The bumper of a cleaning robot pushes on an upright steel front plate, which is fixed only at its top. Two supports, one on each side, must lead a knock from this plate into the horizontal base plate.

Datum: rear face of the front plate for y (positive to the rear); floor for z.

- Base plate underside at z 254, with an M6 thread at y 86.
- The front plate, 5 mm thick, has a clear hole for an M6 screw from the front at z 168.
- The plate's own top flange covers the base plate back to y 45.
- Worst push: 500 N rearward at z 82, shared by both supports.
- Moving tools rise to z 140 behind the plate.
- Damp, with splashes of cleaning water.
- 4,000 a year.

About the front plate's top edge, 500 N acts with a lever of 172 mm and the supports hold with 86 mm. Together they take 1000 N, so 500 N each.

A 45 degree brace carries that mostly along its length. I cut it from 5 mm S235, 24 mm wide, and bend it twice: one foot lies against the front plate, the other under the base plate behind the flange. Powder coating covers the damp.

The worst place is the bend, 24 mm from the screw: 500 N × 24 mm = 12 N·m on 100 mm³, or 120 MPa against a yield of 235.

The lower foot is tapped M6, because its screw comes from the front and no nut then has to be held behind. The upper foot has a 6.6 mm clear hole. The lowest edge, at z 157, stays above the moving tools.

The model, in CadQuery:

```python
"""Nose stay. It leads a knock on the bumper into the base plate.

The front plate's rear face lies at y = -213 here; z = 0 is the floor, and x = 0 the middle of the stay.
"""

import math
import cadquery as cq

BASE_Z = 254
BASE_FRONT = -218
NOSE_T = 5
NOSE_STAY_W, NOSE_STAY_Z, NOSE_STAY_FOOT = 24, 192, 35  # a stay rises at 45 degrees from that z
CLEAR = {6: 6.6}

y = BASE_FRONT + NOSE_T
knee = y + BASE_Z - NOSE_STAY_Z
shift = NOSE_T * math.tan(math.radians(22.5))

outer = [(knee, BASE_Z), (y, NOSE_STAY_Z)]
inner = [(y + NOSE_T, NOSE_STAY_Z - shift), (knee + shift, BASE_Z - NOSE_T)]
foot_z = NOSE_STAY_Z - NOSE_STAY_FOOT
foot_y = knee + NOSE_STAY_FOOT

stay = (
    cq.Workplane("YZ")
    .polyline([(foot_y, BASE_Z), *outer, (y, foot_z), (y + NOSE_T, foot_z), *inner, (foot_y, BASE_Z - NOSE_T)])
    .close()
    .extrude(NOSE_STAY_W / 2, both=True)
)

# one inside radius at all bends
for corners, radius in ((outer, 2 * NOSE_T), (inner, NOSE_T)):
    for corner in corners:
        stay = stay.edges("|X").edges(cq.selectors.NearestToPointSelector((0, *corner))).fillet(radius)

# a thread in the front foot, a clearance hole in the top one
stay = stay.faces("<Y").workplane(origin=(0, y, NOSE_STAY_Z - 24)).hole(6)
stay = stay.faces(">Z").workplane(origin=(0, knee + 24, BASE_Z)).hole(CLEAR[6])

result = stay
```
